- Holds six electric units, 3.6 kg in all, upright inside a robot's pedestal that is rolled over door sills.
- y and x from the pedestal's axis, z from the floor.
- Foot: a steel bar with its top at z 204 and M4 threads at x −37, y ±70.
- Head: the underside of a plate at z 776.5, with M5 threads at x −37, y ±22. The welded height varies by 0.5 mm.
- The units' backs lie at x −20. Each is held by M4 screws that are driven from +x; nobody can reach behind.
- Middles (y, z) and screw spacings (y × z), mm: power supply (−40, 392), 50 × 262; controller (0, 606), 90 × 142; contactor (44, 302) and breaker (80, 302), 82 high; battery (71, 435), 137 high; brake chopper (34, 425), 92 high.
- The power supply is 115 mm wide.
- 300 a year.

Six flat-backed units in one plane want a plate, and the screws at foot and head want a flange at each end. One laser-cut sheet of 2.5 mm 5052 with two bends gives both.

The plate is 200 mm wide, just enough for the power supply, whose edge lies at y −97.5. From z 660 to 710 it narrows to 80 mm, since only the two head screws follow above that. Both flanges reach 24 mm back from the units' plane, so their holes at x −37 are clear of the bends.

Nobody can hold a nut behind, and 2.5 mm is thin for an M4 thread. So sixteen holes of 5.4 mm take clinch nuts, pressed in from the rear before the rack goes in.

The rack is 571.5 mm high in a space of 572.5. The 1 mm left over is filled with washers, picked to suit each frame; a rack of the full height would jam in a frame that came out short.

CAD program (build123d, mm):

```python
"""Rack. A flanged plate between waist plate and top plate that carries the electrics"""

from build123d import *

MOUNT_Z = 790  # floor to the arm's mounting face
CLEAR = {2: 2.4, 2.5: 2.9, 3: 3.4, 4: 4.5, 5: 5.5, 6: 6.6, 8: 9}
SKIN_T = 1.5
PLINTH_Z = 206
PLINTH_TOP_T = 2
TOP_T = 12
WAIST_T = 2.5
WAIST_Z = PLINTH_Z - PLINTH_TOP_T - WAIST_T
FRAME_Z = MOUNT_Z - SKIN_T - TOP_T
RACK_X, RACK_T, RACK_W, RACK_NECK, RACK_SHOULDER, RACK_FLANGE = -20, 2.5, 200, 80, 660, 24
RACK_SHIM = 1  # washers between rack and top plate, picked to suit the welded frame
RACK_FOOT, RACK_TOP = WAIST_Z + WAIST_T, FRAME_Z - RACK_SHIM
RACK_FOOT_SCREWS, RACK_TOP_SCREWS, RACK_SCREW_X = (-70, 70), (-22, 22), RACK_X - 17
UNITS = {"Power supply": (115, 240, 41, (-25, 25)), "Controller": (116, 120, 56, (-45, 45)), "Contactor": (45, 60, 58, (0,)), "Circuit breaker": (18, 60, 58, (0,)),
         "Backup battery": (40, 115, 60, (0,)), "Brake chopper": (26, 70, 50, (0,)), "Braking resistor": (40, 115, 20, (0,))}
ON_RACK = {"Power supply": (-40, 392), "Controller": (0, 606), "Contactor": (44, 302), "Circuit breaker": (80, 302), "Backup battery": (71, 435), "Brake chopper": (34, 425)}
UNIT_SCREW = 11
DOWN = (Align.CENTER, Align.CENTER, Align.MAX)


def drilled(d, depth):
    """A hole down from the current locations."""
    Cylinder(d / 2, depth, align=DOWN, mode=Mode.SUBTRACT)


CLINCH_HOLE = 5.4


def ear_screws(name):
    _, height, _, across = UNITS[name]
    return [(y, end * (height / 2 + UNIT_SCREW)) for y in across for end in (-1, 1)]


def unit_screws():
    return [(y + dy, z + dz) for name, (y, z) in ON_RACK.items() for dy, dz in ear_screws(name)]


with BuildPart() as rack:
    with BuildSketch(Plane.XZ):
        with Locations((RACK_X, (RACK_FOOT + RACK_TOP) / 2)):
            RectangleRounded(4 * RACK_FLANGE, RACK_TOP - RACK_FOOT, 2 * RACK_T, align=(Align.MAX, Align.CENTER))
        with Locations((RACK_X - RACK_T, (RACK_FOOT + RACK_TOP) / 2)):
            RectangleRounded(5 * RACK_FLANGE, RACK_TOP - RACK_FOOT - 2 * RACK_T, RACK_T, align=(Align.MAX, Align.CENTER), mode=Mode.SUBTRACT)
    extrude(amount=RACK_W / 2, both=True)
    split(bisect_by=Plane.YZ.offset(RACK_X - RACK_FLANGE))
    with BuildSketch(Plane.YZ):
        for side in (-1, 1):
            Polygon(*[(side * y, z) for y, z in ((RACK_W / 2, RACK_SHOULDER), (RACK_W / 2, RACK_TOP), (RACK_NECK / 2, RACK_TOP), (RACK_NECK / 2, RACK_SHOULDER + 50))][::side], align=None)
        with Locations(unit_screws()):
            Circle(CLINCH_HOLE / 2)
    extrude(amount=RACK_W, both=True, mode=Mode.SUBTRACT)
    for m, z, spots in ((4, RACK_FOOT + RACK_T, RACK_FOOT_SCREWS), (5, RACK_TOP, RACK_TOP_SCREWS)):
        with Locations([(RACK_SCREW_X, y, z) for y in spots]):
            drilled(CLEAR[m], RACK_T)

result = rack.part
```
